An air cylinder hangs under the 60 mm wide lower edge of a frame plate and presses sheet metal onto a table. It needs an adapter between its rear end and that edge. 120 a year.

Datum: the cylinder's axis at the frame's edge.

- Cylinder: ISO 15552, bore 63, 75 mm square. It has four M8 threads on a 56.5 mm square and a 45 mm centring collar, 4 mm high, at its rear end.
- Frame: two M10 threads on the axis line, 50 mm to either side along the edge.
- The cylinder is joined to the adapter first; the pair is then screwed up from below with the cylinder in place.
- It pushes down with up to 1.9 kN, so the adapter is pressed against the frame.
- The frame's edge runs on flat for 130 mm toward the rear.

Pushing presses the plate onto the frame, so strength hardly matters. The two screw patterns and the order of fitting settle the shape.

The cylinder's four M8 screws come from the frame side and must not stand proud there. They are countersunk, and a countersink for M8 is about 4.5 mm deep, so 12 mm plate keeps 7.5 mm under it. M8 x 25 screws then enter the cylinder by 13 mm.

The two M10 screws go in from below at 50 mm. Their 16 mm heads start 42 mm from the axis, clear of the cylinder's 37.5 mm half-width, so a key reaches them with the cylinder in place.

The plate is 80 x 122 mm, with a 45.2 mm bore that centres the collar. It is laser-cut from S235, drilled and blackened.

CAD program (FreeCAD, mm):

```python
"""Hold-down plate. The frame's edge is at z = 0, and z points down to the cylinder."""

import FreeCAD as App
import Part
from FreeCAD import Vector


def span(size, middle=0):
    return (middle - size / 2, middle + size / 2)


def grid(xs, ys, z=0):
    return [Vector(x, y, z) for x in xs for y in ys]


CLEARANCE = {8: 9, 10: 11}
HOLD_DOWN_PLATE = 12
HOLD_DOWN_PLATE_SCREWS = grid([0], span(100))
HOLD_DOWN_SCREWS = grid(span(56.5), span(56.5))


def bore(d, at=Vector(0, 0, 0)):
    """A cylinder through the full thickness of the plate."""
    return Part.makeCylinder(d / 2, HOLD_DOWN_PLATE + 2, at - Vector(0, 0, 1))


part = Part.makeBox(80, 122, HOLD_DOWN_PLATE, Vector(-40, -61, 0))
upright = [e for e in part.Edges if e.BoundBox.ZLength > HOLD_DOWN_PLATE / 2]
part = part.makeFillet(5, upright)

part = part.cut(bore(45.2))  # ISO 15552 mounting 63

for seat in HOLD_DOWN_PLATE_SCREWS:
    part = part.cut(bore(CLEARANCE[10], seat))

# Countersunk from the frame side, z = 0
rim = 1.12 * 8
for seat in HOLD_DOWN_SCREWS:
    part = part.cut(bore(CLEARANCE[8], seat))
    part = part.cut(Part.makeCone(rim, 0, rim, seat))

result = part
Part.show(result)
```
